Please design the top of a wafer probe station's bench, 750 to 850 mm above the floor. The steel frame is 1130 mm wide, 860 deep and 790 high. Places are x/y in mm from the middle of its front edge. The frame's rear member lies under the top from y 810 to 860.

A 155 kg prober (estimated) stands on four rubber feet, tapped M8, at −438 and 162/270 and 690. Two frame members run below them, with M4 screws from below at ±470/270 and 690. Cable posts underneath take M4 at y 590, x −470, −256, −42, 70, 284 and 498.

On top, a monitor post with a 30 mm bore for its keypads' 4.3 mm cable stands at 170/812, with M8 screws on a 70 mm square; a hand may push it with 100 N, 528 mm up. Cable stays take M4 pairs, 14 apart, at y 846 about x −470, −210, −170 and 60. M3 cord saddles: −508/300, 440, 640, 835; 310/690, 835; 90, 370, 480/835.

Forearms rest on the front edge; isopropanol gets spilt. 100 a year.

Many small screws have to hold in this top, and it gets leaned on and wiped with isopropanol. Compact phenolic laminate takes threads directly, and its faces stay as sold, without paint. It is routed to 1154 × 884 mm, which overhangs the frame by 12 mm all round.

At 15 mm thick it brings the surface to 790 + 15 = 805 mm. The prober's feet stand straight above the frame's members, so their load squeezes the laminate and doesn't bend it.

The M4 threads from below are 10.5 mm deep and their drill stops at 12.6 mm. That leaves 2.4 mm of closed surface above.

The monitor post pulls hardest: 100 × 528 / 70 / 2 = 377 N on each of two screws. Its four holes are therefore tapped M12, for steel inserts with M12 outside and M8 inside, which grip more laminate than an M8 thread would. A 30 mm hole between them passes the cable. It starts at y 797, and the frame's rear member covers it from y 810 on: 13 mm stays open in front, enough for the 4.3 mm cable.

The upper edge is rounded to 4 mm for forearms, and the corners to 12 mm.

The model, in build123d:

```python
"""Worktop."""

from build123d import *

UP = (0, 0, 1)
BACK = (0, 1, 0)
CUT = Mode.SUBTRACT


def grid(xs, ys, zs=(0,)):
    return [(x, y, z) for x in xs for y in ys for z in zs]


def span(size, middle=0):
    return (middle - size / 2, middle + size / 2)


def row(count, pitch, middle=0):
    return [middle + (k - (count - 1) / 2) * pitch for k in range(count)]


CLEAR = {3: 3.4, 4: 4.5, 5: 5.5, 6: 6.6, 8: 9, 10: 11}
PITCH = {2: 0.4, 3: 0.5, 4: 0.7, 5: 0.8, 6: 1, 8: 1.25, 10: 1.5, 12: 1.75, 16: 2}
TAP_DRILL = {2: 1.6, 3: 2.5, 4: 3.3, 5: 4.2, 6: 5, 8: 6.8, 10: 8.5, 12: 10.2, 16: 14}
TUBE = 50
BAY_W = 490
BENCH_W, BENCH_D = 2 * BAY_W + 3 * TUBE, 860
BAY_X = (BAY_W + TUBE) / 2
TOP_T, TOP_OVER, TOP_EDGE = 15, 12, 4
SMU_W = 213
BOX_X, BOX_Y = -138, 480
MOUNT_XS = span(600)
MOUNT_YS = span(420)
MAST_X, MAST_Y, MAST_HOLES = 170, 812, grid(span(70), span(70))
TOP_SCREW_XS, TOP_THREAD_L, MAST_INSERT = span(940), 10.5, (8, 12, 14)
CONSOLE_AT = (30, 101)
CONSOLE_CABLE_X = 60
MAST_D = 40
MAST_WALL = 4
MAST_WAY = MAST_D - 2 * MAST_WALL - 2  # for the keypads' cable
LACING_XS = row(3, SMU_W + 1, -BAY_X) + row(3, SMU_W + 1, BAY_X)
LACING_Y = 590
LACING_TOP_SCREW = (14, 0, 0)
STAY_XS, STAY_Y = {"left needles": -470, "door": -210, "right needles": -170, "purge": 60}, BENCH_D + TOP_OVER
STAY_SCREWS = grid(span(14), [-26])
TOP_TIES = {
    **{f"lamp {k + 1}": ((-508, y, 0), BACK) for k, y in enumerate((300, 440, 640, 835))},
    "console": ((CONSOLE_AT[0] + CONSOLE_CABLE_X, 835, 0), BACK),
    **{f"mouse {k + 1}": ((310, y, 0), BACK) for k, y in enumerate((690, 835))},
    "meter cords": ((370, 835, 0), BACK), "meter data": ((480, 835, 0), BACK),
}


def facing(at, way=UP, x=None):
    """The place at a point whose z axis looks the given way."""
    return Location(Plane(Vector(*at), x_dir=x, z_dir=way))


def block(xs, ys, zs, r=0, along=Axis.Z, mode=Mode.ADD):
    """A box between limits, its edges along one axis rounded."""
    with BuildPart(mode=Mode.PRIVATE) as box:
        with Locations((sum(xs) / 2, sum(ys) / 2, sum(zs) / 2)):
            Box(abs(xs[1] - xs[0]), abs(ys[1] - ys[0]), abs(zs[1] - zs[0]))
        if r:
            fillet(box.edges().filter_by(along), r)
    add(box.part, mode=mode)


def bosses(d, points, way, length, mode=Mode.ADD):
    with Locations(*[facing(p, way) for p in points]):
        Cylinder(d / 2, length, align=(Align.CENTER, Align.CENTER, Align.MIN), mode=mode)


def holes(d, points, way, depth):
    bosses(d, points, way, depth, CUT)


def tapped(d, points, way, depth):
    """Blind threads; the tap drill goes three pitches deeper."""
    holes(d, points, way, depth)
    holes(TAP_DRILL[d], points, way, depth + 3 * PITCH[d])


def disc(d, z0, z1, mode=Mode.ADD):
    bosses(d, [(0, 0, z0)], UP, z1 - z0, mode)


def tie_holes(ties, way, depth, at=(0, 0, 0), d=3):
    with Locations(at):
        holes(d, [point for point, _ in ties.values()], way, depth)


with BuildPart() as top:
    block(span(BENCH_W + 2 * TOP_OVER), (-TOP_OVER, BENCH_D + TOP_OVER), (0, TOP_T), 12)
    fillet(top.edges().group_by(Axis.Z)[-1], TOP_EDGE)
    with Locations((BOX_X, BOX_Y)):
        holes(CLEAR[8], grid(MOUNT_XS, MOUNT_YS), UP, TOP_T)
    with Locations((0, BOX_Y)):
        tapped(4, grid(TOP_SCREW_XS, MOUNT_YS), UP, TOP_THREAD_L)
    with Locations(*grid(LACING_XS, [LACING_Y])):
        tapped(4, [LACING_TOP_SCREW], UP, TOP_THREAD_L)
    tie_holes(TOP_TIES, UP, TOP_T)
    with Locations(*grid(STAY_XS.values(), [STAY_Y])):
        holes(4, STAY_SCREWS, UP, TOP_T)
    with Locations((MAST_X, MAST_Y)):
        holes(MAST_INSERT[1], MAST_HOLES, UP, TOP_T)
        disc(MAST_WAY, 0, TOP_T, CUT)

result = top.part
```
